The lower half of a quadcopter's fuselage houses its electronics in sun and drizzle, 50 a year. From the hub's centre, with x aft, y to the right and heights from the belly's underside, it fits inside a cover with a 1.5 mm wall and a 2.5 mm sponge seal, whose edge at height 20 is 70 mm wide at x = -141, 186 at 34 and 60 at 110; M3 studs pass at (-28, ±52) and (33, ±67), motor leads need 25 mm at the centre, radio leads 6 mm at (22, ±68), an air grille 21 mm at (-89, 0) and a socket 10.2 mm at (83, -21). The tail takes an M6 switch at y = -4, height 4.5, and a guard's two M3 legs 30 mm apart at height 15, which see 30 N and clamp a 42 x 8 x 2 mm aluminium plate against the wall's inside; warm air must leave on the right between x = 55 and 100, and a pressure sensor needs a vent.

Fifty shells a year justify a simple forming tool but no mould, so this is ASA sheet, which stands sunlight, formed over a raised tool. The shell's surface is about 1.4 times the area of its opening, so the sheet starts at 2 mm and thins to about 1.5 mm. The walls lean 5° to release, and the outer edges are rounded to 4 mm.

The rim stands 24 mm high, so it rises 4 mm inside the cover. It is set in 3.2 mm from the cover's outside, which leaves the seal squeezed by about a third. Between wall and belly runs a 45° slope. It gives the switch a face that looks down and aft, and on the right it takes four 7 mm air outlets, which face away from the rain. The 2 mm pressure vent sits on the left slope, away from the outlets. The shell is trimmed at the rim and its holes are drilled in a jig, since forming can't place them.

The part in build123d (millimetres):

```python
"""Lower shell. x and y are the brief's, but z = 0 is the ground, 152 below the belly's underside; the seam is the cover's edge."""

import functools
import math
from build123d import *

M3_CLEAR = 3.2
HARNESS_HOLE, LEAD_HOLE = 25, 6
POD_LEAD_AT = (22, 68)
STANDOFF_AT = [(-28, 52), (33, 67)]  # each side
PLAN = [(-141, 35), (34, 93), (110, 30)]  # nose, shoulder and tail at the seam
BELLY_Z = 152
KNEE_Z = 161
RIM_Z = 176
SHELL_T = 1.5
TUB_R = 4
TUB_DRAFT = 5
TUB_CHAMFER = 45
TUB_INSET = 3.2
VENT_X = -89
VENT_HOLE = 21
AIR_OUTLET_X, AIR_OUTLET_D = (62, 72, 82, 92), 7  # in the right slope, where the warm air leaves
STATIC_PORT_X, STATIC_PORT_D = -62, 2
LOOP_Z = 167
LOOP_W = 30
SWITCH_Y, SWITCH_HOLE = -4, 6.2
PAYLOAD_AT = (83, -21)
PAYLOAD_HOLE = 10.2


def both_sides(points):
    """Points on the right side, and their mirror images on the left, in order round an outline."""
    return [*[(x, -y) for x, y in points], *reversed(points)]


def tan(angle):
    return math.tan(math.radians(angle))


def along(at, axis, x=None):
    """The place whose z axis runs from a point along a direction."""
    return Plane(origin=at, z_dir=axis, x_dir=x).location


def half_width(x):
    """Of the fuselage, at the seam."""
    (x0, y0), (x1, y1) = PLAN[:2] if x < PLAN[1][0] else PLAN[1:]
    return y0 + (y1 - y0) * (x - x0) / (x1 - x0)


def side_wall(x, z, inset, lean, side=-1):
    """The place on the fuselage's left or right side at a height, set in from the seam, with z out of a wall that leans in by lean."""
    (x0, y0), (x1, y1) = PLAN[:2] if x < PLAN[1][0] else PLAN[1:]
    out = Vector(y0 - y1, side * (x1 - x0), 0).normalized()
    return along(Vector(x, side * half_width(x) - inset / out.Y, z), out + Vector(0, 0, tan(lean)), (-out.Y, out.X, 0))


DOWN = (0, 0, -1)
KNEE_INSET = TUB_INSET + (RIM_Z - KNEE_Z) * tan(TUB_DRAFT)
CHAMFER_Z = (BELLY_Z + KNEE_Z) / 2
CHAMFER_INSET = KNEE_INSET + (KNEE_Z - CHAMFER_Z) * tan(TUB_CHAMFER)
STATIC_PORT_AT = side_wall(STATIC_PORT_X, CHAMFER_Z, CHAMFER_INSET, -TUB_CHAMFER)
AIR_OUTLETS = [side_wall(x, CHAMFER_Z, CHAMFER_INSET, -TUB_CHAMFER, 1) for x in AIR_OUTLET_X]
SWITCH_AT = along((PLAN[2][0] - CHAMFER_INSET, SWITCH_Y, CHAMFER_Z), (1, 0, -tan(TUB_CHAMFER)), (0, 1, 0))
LOOP_AT = along((PLAN[2][0] - TUB_INSET - (RIM_Z - LOOP_Z) * tan(TUB_DRAFT), 0, LOOP_Z), (1, 0, -tan(TUB_DRAFT)), (0, 1, 0))
LOOP_LEGS = [LOOP_AT * Pos(side * LOOP_W / 2, 0) for side in (-1, 1)]


@functools.cache
def tub_form(above=0, inset=0):
    """The lower shell as a solid, carried on above the rim and set in from the outside."""
    knee = KNEE_Z + inset * tan((TUB_DRAFT + TUB_CHAMFER) / 2)
    with BuildPart() as form:
        with BuildSketch(Plane((0, 0, RIM_Z + above), (1, 0, 0), DOWN)):
            Polygon(*both_sides(PLAN), align=None)
            offset(amount=above * tan(TUB_DRAFT) - TUB_INSET - inset, kind=Kind.INTERSECTION)
        extrude(amount=RIM_Z + above - knee, taper=TUB_DRAFT)
        extrude(form.faces().sort_by(Axis.Z)[0], amount=knee - BELLY_Z - inset, taper=TUB_CHAMFER)
        fillet(form.edges().filter_by(lambda e: e.center().Z < RIM_Z + above - 1), TUB_R - inset)
    return form.part


def tub_room():
    return tub_form(10, SHELL_T)


def tub_holes():
    floor = [((0, 0), HARNESS_HOLE), ((VENT_X, 0), VENT_HOLE), (PAYLOAD_AT, PAYLOAD_HOLE), *[(p, M3_CLEAR) for p in both_sides(STANDOFF_AT)], *[(p, LEAD_HOLE) for p in both_sides([POD_LEAD_AT])]]
    return [*[(along((*p, BELLY_Z), DOWN), d) for p, d in floor], (SWITCH_AT, SWITCH_HOLE), (STATIC_PORT_AT, STATIC_PORT_D), *[(place, AIR_OUTLET_D) for place in AIR_OUTLETS], *[(leg, M3_CLEAR) for leg in LOOP_LEGS]]


with BuildPart() as shell:
    add(tub_form())
    add(tub_room(), mode=Mode.SUBTRACT)
    for place, d in tub_holes():
        with Locations(place):
            Cylinder(d / 2, 3 * SHELL_T, mode=Mode.SUBTRACT)

result = shell.part
```
